- Keeps a belt pulley on a pump shaft, under one M10 bolt on the axis.
- Pulley hub: flat face, bore 25.4 mm with a 1 mm chamfer. Its keyway reaches 15.7 mm from the axis.
- The shaft ends 1 mm below that face and is tapped M10, 25 mm deep. The bolt is 25 mm long, 16 mm across flats.
- The face lies in a recess 112 mm in diameter and 16 mm deep, which should also hold the bolt's head (6.4 mm).
- Clamp load: 10 kN. The belt pulls square to the shaft, so little axial force is added.
- Turns at 2,700 rpm in an oily, dusty engine bay.
- Quantity: 150 a year.

This is a flat ring, so I laser cut it from S355 plate and zinc plate it.

The hole is 11 mm, the normal clearance for M10. The outside is 40 mm: it passes the keyway's end by 4.3 mm and bears on the hub all round.

The thickness comes from bending, because the bolt presses near the hole while the hub supports the ring only from 13.7 mm radius outward. 10 kN on a lever of about 7 mm gives 11.1 Nm round the ring. Its section, 14.5 mm wide and 4 thick, then sees about 290 MPa, below the 355 of the plate. At 3 mm it would be over 500 and the ring would dish.

The bolt must therefore be tightened to the 10 kN and not to its own limit. With 4 mm of washer and the 1 mm gap, 20 mm of thread engages. Washer and head together stand 10.4 mm high, inside the recess.

The model, in build123d:

```python
"""Pulley washer."""

import math
from collections import namedtuple
from functools import cache
from build123d import *

FRONT = Plane.XZ


def outline(points):
    """A face through the points, with its corners rounded or chamfered."""
    corners = []
    for before, point, after in zip([points[-1], *points], points, [*points[1:], points[0]]):
        p, r = Vector(*point[:2]), point[2] if len(point) > 2 else 0
        a, b = (Vector(*before[:2]) - p).normalized(), (Vector(*after[:2]) - p).normalized()
        half = math.acos(max(-1, min(1, a.dot(b)))) / 2
        reach = r / math.tan(half) if r > 0 else -r
        corners.append((p + a * reach, p + (a + b).normalized() * (r / math.sin(half) - r) if r > 0 else None, p + b * reach))
    edges = []
    for (start, middle, end), following in zip(corners, [*corners[1:], corners[0]]):
        if (end - start).length > 1e-6:
            edges.append(Edge.make_line(start, end) if middle is None else Edge.make_three_point_arc(start, middle, end))
        if (following[0] - end).length > 1e-6:
            edges.append(Edge.make_line(end, following[0]))
    face = Face(Wire(edges))
    return face if face.normal_at().Z > 0 else -face


def spin(points, mode=Mode.ADD):
    """Revolves a half section (radius, height) about z."""
    revolve(FRONT * outline(points), Axis.Z, mode=mode)


def ring_section(od, bore, length, lead=1):
    return [(bore / 2, 0, -lead), (od / 2, 0, -lead), (od / 2, length, -lead), (bore / 2, length, -lead)]


Metric = namedtuple("Metric", "flats head nut pitch hole")
M = {3: Metric(5.5, 2, 2.4, 0.5, 3.4), 4: Metric(7, 2.8, 3.2, 0.7, 4.5), 5: Metric(8, 3.5, 4.7, 0.8, 5.5), 6: Metric(10, 4, 5.2, 1, 6.6), 8: Metric(13, 5.3, 6.8, 1.25, 9),
     10: Metric(16, 6.4, 8.4, 1.5, 11), 12: Metric(18, 7.5, 10.8, 1.75, 13.5), 16: Metric(24, 10, 14.8, 2, 17.5), 20: Metric(30, 12.5, 18, 2.5, 22)}


@cache
def make_pulley_washer():
    with BuildPart() as washer:
        spin(ring_section(40, M[10].hole, 4, 0))
    return washer.part


result = make_pulley_washer()
```
